Two identical drives meet in a robot's shoulder, and this part joins their backs. Each is 48 mm across, with four M3 threads on a 40 mm circle at 45° in its rear face and two wire sockets there, 17 mm either side of its centre, sunk 16 mm deep in notches that run out at the rim.

The first drive swings the arm out about a horizontal axis. From the shoulder's centre its rear face is 23 mm away along that axis. The second twists the arm about a vertical axis through the same centre; its rear face looks up, 58 mm below. The first drive's sockets lie one above the other, the second's side by side across the first drive's axis. Wires must reach both rear faces.

The shoulder's shells are screwed to this part from both sides, with M3 at 54 mm below the centre, 14 mm either side of the vertical axis, on faces 24 mm out.

Swinging the arm to and fro puts 12 N m through the part continuously and 36 N m at peak, across the first drive's axis. We need 40 a year.

Both rear faces must stay open for wires, so I use an angle: a thin upright plate behind the first drive and a foot above the second. It is milled from a block of 7075-T6.

The plate is 4 mm thick, and the free strip between drive and foot is its weak place, because the swing bends it flat. With 48 × 4² / 6 = 128 mm³, 12 N m makes 94 MPa and the 36 N m peak 281 MPa. That is bearable for rare peaks in a plain strip, but a sharp inner corner between plate and foot would at least double both: about 190 MPa to and fro, where 7075-T6 endures some 160, and 560 MPa at peak, above its yield of about 500. So that corner has a 3 mm fillet, which holds the rise to about 1.4 times, or 131 and 393 MPa, and stays clear of the second drive's screw heads.

The foot is 8 mm thick, for the M3 threads of the shells in its side faces. These stop at 5.8 mm, because the clearance holes for the second drive's screws lie just beyond; the drill leaves little metal there. A slot in the plate leads to the first drive's upper socket, and a 40 × 14 mm slot in the foot to both sockets of the second. The plate covers the first drive's lower socket, whose wires come in from below through its notch. Countersunk heads keep the plate's outside flat.

The part in CadQuery (millimetres):

```python
"""Shoulder link."""

import math
import cadquery as cq

CLEARANCE = {2.2: 2.5, 2.5: 2.9, 2.9: 3.4, 3: 3.4, 4: 4.5, 5: 5.5, 6: 6.6}
PITCH = {2: 0.4, 2.5: 0.45, 3: 0.5, 4: 0.7, 5: 0.8, 6: 1, 8: 1.25}
SUNK_HEAD = 2.24  # countersunk head, in screw diameters

MEDIUM_LENGTH = 43
CASE_HOLES = (20, 45, 360, 4)  # radius, start angle, sweep, count
ROLL_FACE = 20
LINK_T = 4
LINK_ROOT = 3  # fillet between plate and foot, where the swing bends the plate
LINK_R = 24.5
TWIST_TOP, FOOT_PAD = -58, 8
SHOULDER_SCREWS = [(14, 0), (-14, 0)]
SHOULDER_FOOT = 24

back = ROLL_FACE - MEDIUM_LENGTH
top = TWIST_TOP + FOOT_PAD

# the plate's sides run from the foot's corners tangent to its round head
tangent = math.atan2(top, SHOULDER_FOOT) + math.acos(LINK_R / math.hypot(SHOULDER_FOOT, top))
u, v = LINK_R * math.cos(tangent), LINK_R * math.sin(tangent)
plate = (
    cq.Workplane("XZ", origin=(0, back, 0))
    .moveTo(-SHOULDER_FOOT, top)
    .lineTo(SHOULDER_FOOT, top)
    .lineTo(u, v)
    .threePointArc((0, LINK_R), (-u, v))
    .close()
    .extrude(LINK_T)
)

# foot, with the root of the plate
foot = (
    cq.Workplane("YZ")
    .moveTo(back - LINK_T, TWIST_TOP)
    .lineTo(20, TWIST_TOP)
    .lineTo(20, top)
    .lineTo(back + LINK_ROOT, top)
    .tangentArcPoint((back, top + LINK_ROOT), relative=False)
    .lineTo(back, top + 2 * LINK_ROOT)
    .lineTo(back - LINK_T, top + 2 * LINK_ROOT)
    .close()
    .extrude(SHOULDER_FOOT, both=True)
)

plate_window = (
    cq.Workplane("XY")
    .box(12, LINK_T, 25)
    .edges("|Y")
    .fillet(4.5)
    .translate((0, back - LINK_T / 2, 7.5))
)
foot_window = (
    cq.Workplane("XY")
    .box(40, 14, FOOT_PAD)
    .edges("|Z")
    .fillet(4.5)
    .translate((0, 0, TWIST_TOP + FOOT_PAD / 2))
)

link = plate.union(foot).cut(plate_window).cut(foot_window)

link = (
    link.copyWorkplane(cq.Workplane("XZ", origin=(0, back - LINK_T, 0)))
    .polarArray(*CASE_HOLES)
    .cskHole(CLEARANCE[3], SUNK_HEAD * 3, 90)
)
link = (
    link.copyWorkplane(cq.Workplane("XY", origin=(0, 0, top)))
    .polarArray(*CASE_HOLES)
    .hole(CLEARANCE[3])
)

# Blind threads, drilled two pitches deeper.
for side in (1, -1):
    end_face = cq.Plane(
        origin=(side * SHOULDER_FOOT, 0, TWIST_TOP + FOOT_PAD / 2),
        xDir=(0, 1, 0),
        normal=(side, 0, 0),
    )
    link = (
        link.copyWorkplane(cq.Workplane(end_face))
        .pushPoints(SHOULDER_SCREWS)
        .cboreHole(3 - PITCH[3], 3, 5.8, depth=5.8 + 2 * PITCH[3])
    )

result = link
```
